Three keys on the side of a controller box: an arrow, a square and an arrow pointing the other way. Fitters press them with a finger, sometimes in gloves; wires and grit of 1 mm or more must stay out (IP40).

Datum: y = 0 on the inner face of the box's wall, inward positive; z = 0 on the box's inside floor. The wall is 2 thick. Its three windows are 6.9 high in their matching shapes, centred at z 5.2. The keys' middles, where the switches stand, are 10.5 apart. The square window is 7.9 wide. The arrows point away from it and are 6.7 wide: from their keys' middles they reach 2.95 toward the square and 3.8 away from it. Behind each is a switch whose button ends at y 1.4, z 5.2, and needs 3 N. The circuit board's edge stands at y 1.65, from z 2.9 to 4.5. The inside is 11.3 high, and a lamp begins 11.5 beyond the last key's middle. At the other end a corner post begins 4.2 beyond the first key's middle. The board goes in from above, after your part. 4,000 a year.

One silicone moulding makes all three keys and the seal between them. A web 0.8 thick lies against the wall's inside, 31.5 wide and 9.7 high, and covers the windows all round. It is soft enough to let each key move by itself.

The square key is 7.4 x 6.4 and the arrows are 6.2 x 6.4. They have about 0.25 of play all round in the windows, and stand 1 mm out of the wall so that a gloved finger finds them. Behind each, a plunger 3 x 1.3 reaches 0.6 from the web to the switch's button, level with its middle, so the push is straight.

Nothing should need gluing. Three ribs beside the keys fill the gap to the board's edge and are 0.15 too long, so the board clamps the web to the wall. Only the end beyond the first key is not clamped, as the corner post leaves no room for a rib there; the key still fills its window closely enough to keep out anything of 1 mm. The ribs' ends are ramped, because the board comes down from above and would otherwise catch them.

CAD program (build123d, mm):

```python
"""Keypad. The origin is the middle of the box's underside: the brief's y = 0 is y = -18.85 here, and its z = 0 is z = 2."""

from math import radians, tan
from build123d import *

DRAFT = 1.5
BOX_W = 42
BOX_H = 13.3
BOX_WALL = 2
KEY_X, KEY_PITCH, KEY_Z, KEY_W, KEY_H, KEY_PROUD = -10, 10.5, 7.2, 7.4, 6.4, 1
KEYS = [KEY_X + k * KEY_PITCH for k in (-1, 0, 1)]
BOARD_Z = 4.9
BOARD_T = 1.6
BOARD_Y = (-17.2, 18.2)
SWITCH_AT_Y = -15.3
SWITCH_TIP = 2.15
KEYPAD_Y, KEYPAD_WEB, KEYPAD_TOP, KEYPAD_GRIP = -18.85, 0.8, 11.7, 0.15


def slope(degrees):
    return tan(radians(degrees))


def outline(points, plane=Plane.XY):
    """A polygon; a third number rounds that corner."""
    with BuildSketch(plane) as sketch:
        Polygon(*[p[:2] for p in points], align=None)
        for radius in sorted({p[2] for p in points if len(p) > 2}):
            corners = [Vector(p[:2]) for p in points if p[2:] == (radius,)]
            fillet([v for v in sketch.vertices() if any((Vector(v) - c).length < 1e-6 for c in corners)], radius)
    return sketch.sketch


def pad(x0, x1, y0, y1, radius=0, plane=Plane.XY):
    with BuildSketch(plane) as sketch:
        with Locations(((x0 + x1) / 2, (y0 + y1) / 2)):
            if radius:
                RectangleRounded(abs(x1 - x0), abs(y1 - y0), radius)
            else:
                Rectangle(abs(x1 - x0), abs(y1 - y0))
    return sketch.sketch


def key_faces(grow, y):
    """The three keys: an arrow, a square and an arrow."""
    w, h, plane = KEY_W / 2 + grow, KEY_H / 2 + grow, Plane.XZ.offset(-y)
    arrows = [outline([(x + s * u, KEY_Z + v, 0.8) for u, v in ((1 - w, -h), (w - 2.4, -h), (w, 0), (w - 2.4, h), (1 - w, h))][::s], plane)
              for x, s in ((KEYS[0], -1), (KEYS[2], 1))]
    return [arrows[0], pad(KEY_X - w, KEY_X + w, KEY_Z - h, KEY_Z + h, 0.8, plane), arrows[1]]


inner, edge, board = KEYPAD_Y + KEYPAD_WEB, BOARD_Y[0] + KEYPAD_GRIP, BOARD_Z + BOARD_T
ribs = [x + KEY_PITCH / 2 for x in KEYS]
with BuildPart() as keypad:
    extrude(pad(KEYS[0] - KEY_W / 2 - 0.5, ribs[2] + 1, BOX_WALL, KEYPAD_TOP, 1, Plane.XZ.offset(-KEYPAD_Y)), -KEYPAD_WEB)
    for face in key_faces(0, KEYPAD_Y):
        extrude(face, BOX_W / 2 - (BOX_H - KEY_Z) * slope(DRAFT) + KEY_PROUD + KEYPAD_Y, dir=(0, -1, 0), taper=2)
    # Plungers, and ramped ribs by which the board's edge clamps the web to the wall
    for x in KEYS:
        extrude(pad(x - 1.5, x + 1.5, KEY_Z - 0.65, KEY_Z + 0.65, 0.4, Plane.XZ.offset(-inner)), SWITCH_AT_Y - SWITCH_TIP - inner, dir=(0, 1, 0))
    for x in ribs:
        extrude(outline([(inner, BOARD_Z - 1), (edge, BOARD_Z - 0.5), (edge, board), (inner, KEYPAD_TOP - 1.2)], Plane.YZ.offset(x)), 0.6, both=True)

result = keypad.part
```
